When a robot's spray path is taught, the fitter needs a pointer that shows where the jet will strike, on the gun's axis and 134 mm ahead of the front face. It fits into the gun's collar, which has a bore of 38 mm, 16 deep, with a 34 mm opening in its floor and an M5 grub screw from the side, 5.5 mm above that floor. It is put in and taken out by hand many times, gets knocked against workpieces, and lies about in a dusty booth. One goes with each of 200 guns a year.

The pointer has to come back to the same place each time and survive knocks, so it is one solid piece of free-cutting stainless steel, turned, with nothing to rust or work loose.

The foot is 37.96 mm across, a sliding fit in the 38 mm bore, and sits on the 2 mm ledge round the opening, which sets the length. It is 11 mm thick, so the grub screw bears on its middle. On a plain foot the screw would mark the sliding surface itself, and the burr it raises would have only 0.02 mm of room a side, so the foot would come to jam in the bore. A groove 6 mm wide and 0.5 mm deep therefore runs round its middle. The screw, 5 mm across, enters it with 0.5 mm to spare on each side and bears on its floor, where the burr stays clear of the bore. The foot slides on the 1.5 mm that is left at each end, between groove and chamfer. One turn of the screw, 0.8 mm, frees the pointer.

A 24 mm shank runs forward, then a neck of 14 mm and a head of 21 mm that tapers over its last 16 mm to a tip 1 mm across. From foot to tip it measures 150 mm, of which 16 lie inside the collar. A knock of 100 N on the tip puts 100 × 34 / 269 = 13 MPa into the neck, so the rod stays straight.

The model, in CadQuery:

```python
"""Teaching rod. z runs forward along the gun's axis from the gun's rear face: the collar's floor, where the foot sits, is at 130, the collar's front face at 146 and the tip at 280."""

import cadquery as cq

PLAY = 0.04  # comes off a spigot that slides into its bore

ROD_FOOT, ROD_FROM, ROD_FOOT_TO = 38, 130, 141
ROD_D, ROD_TO, ROD_TIP = 24, 246, 280  # the rod marks the spraying distance while paths are taught, and is taken out before the arc is lit
ROD_GROOVE = (ROD_FOOT - PLAY - 1, ROD_FROM + 2.5, ROD_FOOT_TO - 2.5)  # the grub screw bears in it, which keeps its burr off the bore

foot_r, groove_r, rod_r = (ROD_FOOT - PLAY) / 2, ROD_GROOVE[0] / 2, ROD_D / 2

result = (
    cq.Workplane("XZ")
    .polyline(
        [
            (0, ROD_FROM),
            (foot_r - 1, ROD_FROM),
            (foot_r, ROD_FROM + 1),
            (foot_r, ROD_GROOVE[1]),
            (groove_r, ROD_GROOVE[1]),
            (groove_r, ROD_GROOVE[2]),
            (foot_r, ROD_GROOVE[2]),
            (foot_r, ROD_FOOT_TO - 1),
            (foot_r - 1, ROD_FOOT_TO),
            (rod_r, ROD_FOOT_TO),
            (rod_r, ROD_TO - 1),
            (rod_r - 1, ROD_TO),
            (14 / 2, ROD_TO),
            (14 / 2, 257),
            (21 / 2, 257),
            (21 / 2, 264),
            (1 / 2, ROD_TIP),
            (0, ROD_TIP),
        ]
    )
    .close()
    .revolve(360, (0, 0), (0, 1))
)
```
